Two gearmotors turn the weapon of a combat robot. Each needs a pinion to drive a large gear on the shaft that turns the weapon by chains.

Measured along the motor's shaft from the gearhead's mounting face:
- Shaft: 6 mm diameter, 5.5 mm across its flat. The flat runs from 4 to 22 mm.
- Mating gear: module 1, 20 degrees, 60 teeth, profile shift -0.3, centre distance 37.5 mm, teeth from 8.5 to 16.5 mm.
- Ratio: 4:1.
- A ball bearing carries the shaft's free end. Its face is at 17.9 mm and its inner ring is 8.2 mm across; the outer ring must not be touched.
- Peak torque 1.9 N m in both directions, with knocks; 200 rpm.
- The pinion must stay in place along the shaft without pressing on the bearing.

Yearly need: two.

The 4:1 ratio gives 15 teeth, which would be undercut at 20 degrees. A shift of +0.3 cures that, and matches the gear's -0.3 at the same centres.

The tooth force is 1.9 / 0.0075 = 253 N. On the gear's 8 mm face, with a form factor near 0.3, that is about 105 MPa at the root. With knocks on top, I take C45 steel, turned, broached, hobbed and hardened. The teeth are 9 mm wide, so they overlap the gear by 0.5 mm on each side.

No screw is needed to hold it. The D-shaped bore begins where the shaft's flat does, at 4 mm. Its lead-in lets the pinion slide back 0.3 mm before it meets the end of the flat, so with the 0.3 mm at the bearing it has 0.6 mm of play; at either end of that the teeth still overlap the gear by 0.2 mm. A 10 mm boss, 4 mm long, brings the teeth to their place, with a 0.8 mm fillet under them. An 8 mm hub, 0.6 mm long, ends 0.3 mm from the bearing and can touch only its inner ring.

The part in build123d (millimetres):

```python
"""Arm pinion. It lies shut in between the end of the shaft's flat and the bearing at the shaft's free end.
z = 0 is 4 mm from the gearhead's mounting face, and +z points to the bearing. Sizes named ..._Y are
distances from the robot's middle plane; the mounting face is at INNER_Y."""

import math
from build123d import *

def polar(radius, angle, start=(0, 0)):
    return start[0] + radius * math.cos(math.radians(angle)), start[1] + radius * math.sin(math.radians(angle))


LEAD_IN = 0.3
FLOAT = 0.3
PLATE = 3
CRANK_BEARING = (6, 13, 5, 15, 1.1, 8.2)  # F686ZZ
SHAFT_BEARING = (10, 19, 5, 21, 1, 12.9)  # F6800ZZ
CRANK_FLANGE, FLANGE = CRANK_BEARING[4], SHAFT_BEARING[4]
SMALL_NOSE_D = 8
BOOM_Y, BOOM_GAP = 108, 21
BOOM_OUTER_Y = BOOM_Y + PLATE + BOOM_GAP
BAY = 43
OUTER_Y = BOOM_OUTER_Y + PLATE
BAY_Y = OUTER_Y - BAY
INNER_Y = BAY_Y - PLATE
OUTPUT_D = 6
OUTPUT_FLAT = 2.5
OUTPUT_LENGTH = 22
OUTPUT_FLAT_LENGTH = 18
PINION_Y = INNER_Y + OUTPUT_LENGTH - OUTPUT_FLAT_LENGTH  # the pinion's end face lies where the shaft's flat begins
MODULE, PRESSURE_ANGLE, BACKLASH = 1, 20, 0.1
ARM_PINION_TEETH = 15
ARM_FACE = 8
ARM_SHIFT = 0.3
PINION_BACK_D = 10
PINION_BACK_R = 0.8
PINION_BORE, PINION_FLAT = OUTPUT_D + 0.04, OUTPUT_FLAT + 0.02
ARM_GEAR_Y = BAY_Y + FLANGE + FLOAT
ARM_GEAR_NOSE = 4.2
ON_FLOOR = (Align.CENTER, Align.CENTER, Align.MIN)


def gear_outline(teeth, shift=0.0):
    """Involute teeth, one of them on +x."""
    pitch = MODULE * teeth / 2
    base, tip, root = pitch * math.cos(math.radians(PRESSURE_ANGLE)), pitch + MODULE * (1 + shift), pitch - MODULE * (1.25 - shift)
    involute = lambda r: math.sqrt(r * r - base * base) / base - math.acos(base / r)
    thick = MODULE * (math.pi / 2 + 2 * shift * math.tan(math.radians(PRESSURE_ANGLE))) - BACKLASH
    half = lambda r: math.degrees(thick / 2 / pitch + involute(pitch) - involute(max(r, base)))
    low, step = max(base, root), 360 / teeth
    with BuildLine() as tooth:
        for hand in (-1, 1):
            ThreePointArc(*[polar(r, hand * half(r)) for r in (low, (low + tip) / 2, tip)])
            if low > root:
                Line(polar(root, hand * half(root)), polar(low, hand * half(low)))
        ThreePointArc(polar(tip, -half(tip)), (tip, 0), polar(tip, half(tip)))
        ThreePointArc(polar(root, half(root)), polar(root, step / 2), polar(root, step - half(root)))
    return Face(Wire([edge.rotate(Axis.Z, k * step) for k in range(teeth) for edge in tooth.edges()]))


def flatted(d, flat_at):
    """The section of a gearmotor's shaft, with its flat toward +x."""
    with BuildSketch() as section:
        Circle(d / 2)
        with Locations((flat_at, 0)):
            Rectangle(d, d, align=(Align.MIN, Align.CENTER), mode=Mode.SUBTRACT)
    return section.sketch


def rim_edges(part, radius):
    return [e for e in part.edges().filter_by(GeomType.CIRCLE) if abs(e.radius - radius) < 1e-4]


def pinion(teeth, shift, back, face, hub_d, hub):
    """A boss, the teeth and a hub, on a D-shaped bore; z = 0 goes onto the shaft first."""
    with BuildPart() as gear:
        Cylinder(PINION_BACK_D / 2, back, align=ON_FLOOR)
        extrude(Plane.XY.offset(back) * gear_outline(teeth, shift), face, dir=(0, 0, 1))
        fillet(max(rim_edges(gear, PINION_BACK_D / 2), key=lambda edge: edge.center().Z), PINION_BACK_R)
        with Locations((0, 0, back + face)):
            Cylinder(hub_d / 2, hub, align=ON_FLOOR)
        extrude(flatted(PINION_BORE, PINION_FLAT), back + face + hub, mode=Mode.SUBTRACT)
        Cone(OUTPUT_D / 2 + LEAD_IN, 0, OUTPUT_D / 2 + LEAD_IN, align=ON_FLOOR, mode=Mode.SUBTRACT)
    return gear.part


OVERHANG = 0.5  # of a pinion's teeth, on each side of its gear
ARM_TEETH_Y = ARM_GEAR_Y + ARM_GEAR_NOSE - OVERHANG
ARM_PINION_FACE = ARM_FACE + 2 * OVERHANG
ARM_PINION = (ARM_PINION_TEETH, ARM_SHIFT, ARM_TEETH_Y - PINION_Y, ARM_PINION_FACE, SMALL_NOSE_D, BOOM_Y - CRANK_FLANGE - FLOAT - ARM_TEETH_Y - ARM_PINION_FACE)

result = pinion(*ARM_PINION)
```
